- This part joins the floor sheet of a small robot's hull to a side wall, along the inside corner. It also anchors a pin that limits the suspension.
- Datum: the bar's middle, x along the hull.
- Floor, 1.5 thick: 4.5 holes for M4 x 10 screws at x ±25 and ±62, 5 in from the wall's inner face.
- Side wall, 2 thick: 4.5 holes for M4 x 10 screws at x ±50, 5 above the floor sheet.
- Stop pin: at x 0, 5 above the floor sheet, through a 5.2 hole in the wall. Its spigot is 4.9 across and reaches 9 past the wall's inner face, the last 2 tapered. It takes up to 290 N along x, 3.7 outside the wall.
- 300 a year.

Both screw lines run 5 mm from the corner, so a 10 mm square bar puts every thread on its centre line. Bright 6061 bar needs only sawing, drilling and tapping, with no milled faces. A folded flange would give the M4 screws one or two threads; here they get 8 mm or more.

The bar is 140 long, which leaves 8 beyond the outer screws. Floor and wall threads cross at right angles, so they are staggered. The closest pair, at x 50 and 62, keeps 8 mm of metal between the holes.

The pin's hole is 5.0, tighter than the wall's 5.2, so the bar locates the pin and the thin wall doesn't wear. It runs right through, which makes the bar the same for either side. The load pushes the pin sideways and tilts it, on 7 mm of full spigot. The peak pressure is 290 / (4.9 x 7) + 6 x 290 x 9.2 / (4.9 x 49) = 75 MPa, well below the yield of 6061-T6.

The model, in build123d:

```python
"""Floor rail."""

from build123d import *

BAR = 10  # square frame bars
FLOOR_RAIL_L = 140
FLOOR_SCREWS_X = (-62, -25, 25, 62)
FLOOR_RAIL_SCREWS_X = (-50, 50)
STOP_SEAT_D = 5


def frame_bar(length, upright, across):
    """A square bar along x with M4 threads through it in z and in y."""
    with BuildPart() as bar:
        Box(length, BAR, BAR)
        with Locations([(x, 0) for x in upright]):
            Hole(2)
        with Locations([Location((x, 0, 0), (90, 0, 0)) for x in across]):
            Hole(2)
    return bar.part


with BuildPart() as rail:
    add(frame_bar(FLOOR_RAIL_L, FLOOR_SCREWS_X, FLOOR_RAIL_SCREWS_X))
    with Locations(Plane.XZ):
        Hole(STOP_SEAT_D / 2)  # for the suspension's stop pin

result = rail.part
```
